Design the lower case of a plug-in power module, open on top. Datum: x from the rear end, y from the centre line, z from the underside.

- Cage: guides a section 85 wide and 41 high, 190 long; nothing may stand proud. Its key tab needs 16 × 5 clear in the floor, from x = 0, at y = 20.
- Circuit board: five M3 supports at (11, ±34), (82.5, 34), (181, ±34), with 4.2 mm shanks.
- Bulkhead, flat against x = 190: M3 nuts (4.2 shanks) at y = ±35.5, z = 11 and 30; M4 earth stud at y = 34.5, z = 20.5. Keep y = -30 to 26 open for air.
- Lid: 1 mm tabs lie across both walls from x = 87 to 108, flush on top. Countersunk M3 screws, heads 6 wide and 0.7 deep, at z = 34: x = 10 both sides, x = 175 on +y.

A hand pull puts up to 105 N forward on an upper bulkhead nut. Keep it light. 20,000 a year.

The base is a U of 1.2 mm aluminium 5052-H32, stamped and folded in a progressive die, with 1 mm inside radii. Aluminium weighs about a third of steel.

At the front both walls turn inward as flanges for the bulkhead. They end at y = 27 and -30.5, just outside the air opening. The bend starts 4.8 mm from the nuts, but the moment grows round it as far as the middle of the wall, 6.4 mm from them. With half the 35 mm flange working for the upper nut, the stress there is 105 × 6.4 / (17.5 × 1.2²/6) = 160 MPa, against a yield near 193. In 1 mm sheet it would be 105 × 6.5 / (17.5 × 1²/6) = 234 MPa, 21% too much, and the flange could stay bent after a hard pull. The -y wall's vents start 3.7 mm behind the middle of the flange. Spreading at 45°, the moment has 22 mm of wall there, of which the vents leave 15.7: 105 × 6.4 / (15.7 × 1.2²/6) = 178 MPa, still below yield.

The thicker sheet adds about 17 g. The cage fixes the outside, so the extra 0.2 mm lies inward, and the designers of the lid, the rear grille and the liner are asked to make each 0.4 mm narrower.

The wall tops are cut 1 mm deep from x = 86.8 to 108.2, so the lid's tabs lie flush with 0.2 mm of play at each end. The side holes are countersunk from 6 to 4.6 mm, which sinks the heads within the sheet. The floor is notched for the key. The -y wall also has six round holes, two slots and four small vents.

CAD program (CadQuery, mm):

```python
"""Base."""

import math

import cadquery as cq

L, W, H = 190, 85, 41
T, R = 1.2, 1  # sheet, inner bend radius; at 1 mm the bulkhead's flanges would yield
BEND, SIDE, MID = R + T, W / 2, H / 2
PLAY, RELIEF, CORNER = 0.1, 1.5, 1
CLINCH_HOLE = 4.2
SUNK_HEAD, SUNK_HOLE = 6, 4.6
WALL_HOLE, WALL_HOLES = 3.5, [(6.5, 16), (12.5, 16), (22.5, 31.5), (42.5, 23.5), (51.5, 22.5), (53.5, 32)]
SLOT, SLOT_PITCH = 3.2, 6.2
WALL_SLOTS_X, WALL_SLOT = 93.5, 20
VENT_X, VENT_Z, VENT, VENT_PITCH, VENTS = 182.5, 23, (6.5, 2.5), 8, 4
SIDE_SCREW_Z, SIDE_SCREWS = 34, [(10, -1), (10, 1), (175, 1)]  # x and wall
RETURN_Y, RETURN_Z = {1: 27, -1: -30.5}, 5  # free edges of the flanges that carry the bulkhead
NUTS = [(y, z) for y in (-35.5, 35.5) for z in (11, 30)]
STANDOFFS = [(11, -34), (11, 34), (82.5, 34), (181, -34), (181, 34)]
KEY, KEY_Y = (16, 5), 20  # notch in the floor for the cage's key tab, which stops a module that is upside down
TAB = (87, 108)
LID_T = 1  # the lid's sheet, which lies on the flanges and in the wall tops
STUD = 4
STUD_Y = 34.5


def wall(y):
    """Sketch plane in x and z; a plate drawn on it lies between y - T and y."""
    return cq.Plane.named("XZ", (0, y, 0))


def plate(plane, *corners):
    """A panel of sheet; a third number rounds its corner."""
    panel = cq.Workplane(plane).polyline([c[:2] for c in corners]).close().extrude(T)
    for x, y, r in (c for c in corners if len(c) == 3):
        middle = plane.toWorldCoords((x, y, T / 2)).toTuple()
        panel = panel.edges(cq.selectors.NearestToPointSelector(middle)).fillet(r)
    return panel


def fold(plane, u, v, length):
    """A square bend about the plane's origin, in the quadrant with the signs u and v."""
    c = math.sqrt(0.5)
    return (
        cq.Workplane(plane)
        .moveTo(u * R, 0)
        .lineTo(u * BEND, 0)
        .threePointArc((u * BEND * c, v * BEND * c), (0, v * BEND))
        .lineTo(0, v * R)
        .threePointArc((u * R * c, v * R * c), (u * R, 0))
        .close()
        .extrude(length)
    )


def key_notch(edge):
    far, near = KEY_Y + KEY[1] / 2, KEY_Y - KEY[1] / 2
    return [(edge, far, CORNER), (KEY[0], far, CORNER), (KEY[0], near, CORNER), (edge, near, CORNER)]


inner, turn = SIDE - BEND, L - BEND
base = plate(cq.Plane.named("XY"), (0, -inner), (L, -inner), (L, inner), (0, inner), *key_notch(0))
for s in (-1, 1):
    side = plate(
        wall(s * SIDE + (s < 0) * T),
        (0, BEND), (L, BEND), (L, RETURN_Z - RELIEF), (turn - R, RETURN_Z - RELIEF, 0.7),
        (turn - R, RETURN_Z, 0.7), (turn, RETURN_Z), (turn, H), (TAB[1] + 2 * PLAY, H), (TAB[1] + 2 * PLAY, H - LID_T),
        (TAB[0] - 2 * PLAY, H - LID_T), (TAB[0] - 2 * PLAY, H), (0, H, CORNER),
    )
    flange = plate(
        cq.Plane.named("YZ", (L - T, 0, 0)),
        (s * inner, RETURN_Z), (RETURN_Y[s], RETURN_Z, CORNER), (RETURN_Y[s], H - LID_T, CORNER),
        (s * (inner - LID_T), H - LID_T), (s * inner, H),
    )
    base = (
        base.union(fold(cq.Plane.named("YZ", (0, s * inner, BEND)), s, -1, L))
        .union(side)
        .union(fold(cq.Plane.named("XY", (turn, s * inner, RETURN_Z)), 1, s, H - RETURN_Z))
        .union(flange)
    )

wall_holes = cq.Workplane(wall(T - SIDE)).pushPoints(WALL_HOLES).circle(WALL_HOLE / 2).extrude(T)
wall_slots = (
    cq.Workplane(wall(T - SIDE))
    .center(WALL_SLOTS_X, MID)
    .rarray(SLOT_PITCH, 1, 2, 1)
    .rect(SLOT, WALL_SLOT)
    .extrude(T)
    .edges("|Y")
    .fillet(CORNER)
)
vents = (
    cq.Workplane(wall(T - SIDE))
    .center(VENT_X, VENT_Z)
    .rarray(1, VENT_PITCH, 1, VENTS)
    .slot2D(*VENT)
    .extrude(T)
)
base = base.cut(wall_holes).cut(wall_slots).cut(vents)

for s in (-1, 1):
    outside = cq.Plane(origin=(0, s * SIDE, SIDE_SCREW_Z), xDir=(1, 0, 0), normal=(0, s, 0))
    base = (
        base.copyWorkplane(cq.Workplane(outside))
        .pushPoints([(x, 0) for x, screw_wall in SIDE_SCREWS if screw_wall == s])
        .cskHole(SUNK_HOLE, SUNK_HEAD, 90, depth=T)
    )

base = (
    base.copyWorkplane(cq.Workplane("XY", origin=(0, 0, T)))
    .pushPoints(STANDOFFS)
    .hole(CLINCH_HOLE, T)
    .copyWorkplane(cq.Workplane("YZ", origin=(L, 0, 0)))
    .pushPoints(NUTS)
    .hole(CLINCH_HOLE, T)
    .pushPoints([(STUD_Y, MID)])
    .hole(STUD, T)
)

result = base
```
